Inside a robot's forearm three shafts run one within the other; this is the middle one. Measured from its rear end, a keyed gear wheel with a 29.97 mm bore, pressed on with retaining compound, sits at 1 to 16 mm and drives it with up to 56 Nm. It runs in 30 mm needle bushes at 18 to 34 and 1,049 to 1,065 mm, and a 30 mm shaft seal rides at 1,101 to 1,106. From 1,121 to 1,135 it must drive a socket with a 29-tooth involute spline of module 1 and 25 degrees pressure angle, and be free to slide there as it warms. A 15 mm rod turns inside it at up to 2,960 rpm and needs support near both ends, in needle bushes 21 mm outside and 16 long; its front end stands in a splined socket of its own at 1,139 to 1,159. The gear wheel's end runs in oil and the rest in grease, all closed in. 200 a year.

Drawn 42CrMo4 tube, about 31 mm outside and 20 inside, needs only sawing to 1,135 mm and local work. The bore is opened to 21 mm for 125 mm at each end. Two bushes at the rear, and one at the front with the rod's socket beyond it, then hold the inner rod straight as well as centred, which raises its critical speed.

The outside is ground to 29.995 mm and induction-hardened for the needles. A collar only 0.5 mm high, left by the grinding, stops the wheel through a support ring. The key is a low 8 x 5, because its seat leaves just 1.5 mm of wall. Its 4 mm of straight flank would bear 470 MPa if it took the 56 Nm alone, so the wheel's tight fit and its retaining compound carry them: at 10 MPa over 1,200 mm² the compound holds 180 Nm.

The spline is hobbed into the tube's end, with a 14 mm neck where the hob runs out. That neck, 26.3 over 21 mm, is the weakest full ring: 56 Nm gives 26 MPa of shear.

The part in CadQuery (millimetres):

```python
"""A5 shaft, the middle one of the three. It lies along z with its rear end, the brief's 0 mm, at z = -165."""

import math
import cadquery as cq

JOURNAL = 0.005  # an h5 journal under its size
LEAD_IN = 0.5
KEY = (8, 5, 2)


def polar(radius, angle):
    return radius * math.cos(math.radians(angle)), radius * math.sin(math.radians(angle))


SPLINE_ANGLE = math.radians(25)
BACKLASH = 0.06  # of the module, on each wheel


def half_tooth(module, teeth, r, angle=SPLINE_ANGLE, backlash=BACKLASH):
    """Half the angle that an involute tooth fills at radius r, in degrees."""
    involute = lambda a: math.tan(a) - a
    base = module * teeth / 2 * math.cos(angle)
    return math.degrees((math.pi / 2 - backlash) / teeth + involute(angle) - involute(math.acos(min(base / r, 1))))


def spline_gap(module, teeth, length):
    """The space between two teeth, on +x."""
    radius = module * teeth / 2
    deep, slope = 1.25 * module, math.tan(SPLINE_ANGLE)
    root, tip = radius - deep, radius + 1.1 * module
    low, hob_tip = math.hypot(root, deep / slope), math.pi / 4 * module - deep * slope
    middle = low + 0.4 * (tip - low)
    flank = lambda r, s: polar(r, s * (180 / teeth - half_tooth(module, teeth, r)))
    root_curve = lambda t, s: polar(math.hypot(root, t), s * math.degrees(math.atan(t / root) - (t - hob_tip) / radius))
    return (
        cq.Workplane("XY")
        .moveTo(*root_curve(0, 1))
        .threePointArc(root_curve(0.55 * deep / slope, 1), flank(low, 1))
        .threePointArc(flank(middle, 1), flank(tip, 1))
        .lineTo(tip + module, 0)
        .lineTo(*flank(tip, -1))
        .threePointArc(flank(middle, -1), flank(low, -1))
        .threePointArc(root_curve(0.55 * deep / slope, -1), root_curve(0, -1))
        .close()
        .extrude(length)
    )


D, BORE = 30, 20
START, END = -165, 970
SHOULDER = -149
NEEDLE_SEATS = 125  # so deep in both ends of its bore
MODULE, TEETH, SPLINE_LENGTH = 1, 29, 14
SUPPORT_RING, COLLAR = 1, (1, 0.8)  # the long outside is ground and not turned, so the collar is only the stock that grinding leaves
SPLINE_NECK, NECK_RADIUS = 14, 2.4  # the hob runs out in it
NECK = 26.3
WHEEL_KEY, WHEEL_MIDDLE = 12, -156.5

# The outside, with a lead-in at each end, and the bore with its needle seats
r = (D - JOURNAL) / 2
collar_r, collar_z = (D + COLLAR[0]) / 2, SHOULDER + SUPPORT_RING
bore_r, bush_r = BORE / 2, (BORE + 1) / 2
shaft = (
    cq.Workplane("XZ")
    .polyline([
        (r - LEAD_IN, START),
        (r, START + LEAD_IN),
        (r, collar_z),
        (collar_r, collar_z),
        (collar_r, collar_z + COLLAR[1]),
        (r, collar_z + COLLAR[1]),
        (r, END - LEAD_IN),
        (r - LEAD_IN, END),
        (bush_r, END),
        (bush_r, END - NEEDLE_SEATS),
        (bore_r, END - NEEDLE_SEATS),
        (bore_r, START + NEEDLE_SEATS),
        (bush_r, START + NEEDLE_SEATS),
        (bush_r, START),
    ])
    .close()
    .revolve(360, (0, 0, 0), (0, 1, 0))
)

# Neck behind the spline
neck_middle = END - SPLINE_LENGTH - SPLINE_NECK / 2
neck = (
    cq.Workplane("XZ")
    .pushPoints([(NECK / 2 + NECK_RADIUS, neck_middle)])
    .slot2D(SPLINE_NECK, 2 * NECK_RADIUS, 90)
    .revolve(360, (0, 0, 0), (0, 1, 0))
)
shaft = shaft.cut(neck)

# Spline, with a tooth on +x
gap_start = neck_middle + SPLINE_NECK / 2 - NECK_RADIUS
gap = spline_gap(MODULE, TEETH, END - gap_start).translate((0, 0, gap_start)).val()
gaps = (
    cq.Workplane("XY")
    .polarArray(0, 180 / TEETH, 360, TEETH)
    .eachpoint(lambda loc: gap.moved(loc))
)
shaft = shaft.cut(gaps)

# The seat of the wheel's key, on the +x side
key_floor = D / 2 + KEY[2] - KEY[1]
key_seat = (
    cq.Workplane("YZ", origin=(key_floor, 0, WHEEL_MIDDLE))
    .slot2D(WHEEL_KEY, KEY[0], 90)
    .extrude(D / 2 + 0.5 - key_floor)
)

result = shaft.cut(key_seat)
```
